In a welding transformer two primary coils, in series on 380 V and each 47 mm thick, sit on either side of a 20 mm copper secondary, all on one former of 127.8 x 167.8 mm outside with 5.9 mm corners, in a core window 130 mm long; an insulating wall belongs on both sides of each coil, four a machine or 240 a year. From the core's middle the coils reach 110 mm sideways and 130 mm up and down, and the secondary 128 and 148 mm, with tabs that rise further. Each primary coil is cast in epoxy, 2 mm thick at the least; its leads lie on its top, 4 mm high, run out sideways past the walls, and are coated with epoxy too. The walls are glued to the former. The core's outer legs stand 135 mm to either side and a cover lies 155 mm above, and the walls must stop current creeping round their edges over dust, while warm and dipped in varnish.

The row of coils leaves (130 - 20 - 2 x 47) / 4 = 4 mm for each wall, so that is the thickness, and also the most it may be: the row has no play, and thicker sheet would keep the core from closing. Sheet that runs over 4 mm is sanded down first. G10 sheet insulates well at 4 mm, stays stiff when the coils are pushed together, and takes both heat and varnish. The router cuts it; for 240 a year no tool is needed.

What remains to choose is how far it stands out. I make it 264 x 304 mm, which is 22 mm past the primary all round and 4 mm past the secondary's straight sides. Round the outside a creeping current must cross 22 mm of face, or 18 mm above the leads, and 4 mm of edge before it reaches even the secondary's tabs. Where the leads next to the secondary run out past the wall's side, there are only 4 mm of edge and 4 mm of the far face, so their coating must be whole there. At the window it is only 4 mm, along the former, to the secondary or the core. That is too little for 380 V over dust, so there the wall relies on the coil's epoxy, which must be whole, and on the glue that fills the gap. Little more would fit: 3 mm remain to the core's legs and 3 mm to the cover.

The window is 128 x 168 mm, 0.1 mm clear of the former on each side, so the wall slides on and stands square. Its corners have 6 mm radius, which suits both former and cutter. Outside they are rounded by 20 mm.

CAD program (build123d, mm):

```python
"""Coil barrier."""

from build123d import *

CUT = Mode.SUBTRACT
LIMB = 120
STACK = 160
FORMER = 4
BARRIER = 4
SECONDARY_WIDE = 64
EYE = (LIMB + 2 * FORMER, STACK + 2 * FORMER)


def prism(axis, span, outline, mode=Mode.ADD):
    """An outline extruded along an axis; its points are (y, z), (x, z) or (x, y), with a third number for a corner's radius."""
    low, high = sorted(span) if isinstance(span, tuple) else (-span, span)
    plane = {"x": Plane.YZ.offset(low), "y": Plane.XZ.offset(-high), "z": Plane.XY.offset(low)}[axis]
    with BuildSketch(plane, mode=Mode.PRIVATE) as sketch:
        Polygon(*[p[:2] for p in outline], align=None)
        for u, v, radius in (p for p in outline if len(p) == 3):
            fillet(sketch.vertices().sort_by_distance((u, v, 0))[0], radius)
    extrude(sketch.sketch, high - low, dir=plane.z_dir, mode=mode)


def oblong(u, v, radius=0):
    """A rectangle's outline between limits; a single number is a half width."""
    u, v = (w if isinstance(w, tuple) else (-w, w) for w in (u, v))
    return [(a, b, radius) if radius else (a, b) for a, b in ((u[0], v[0]), (u[1], v[0]), (u[1], v[1]), (u[0], v[1]))]


def pancake(long, build, corner):
    prism("x", long / 2, oblong(EYE[0] / 2 + build, EYE[1] / 2 + build, corner))
    prism("x", long / 2, oblong(EYE[0] / 2, EYE[1] / 2, 6), CUT)


with BuildPart() as p:
    pancake(BARRIER, SECONDARY_WIDE + 4, 20)

result = p.part
```
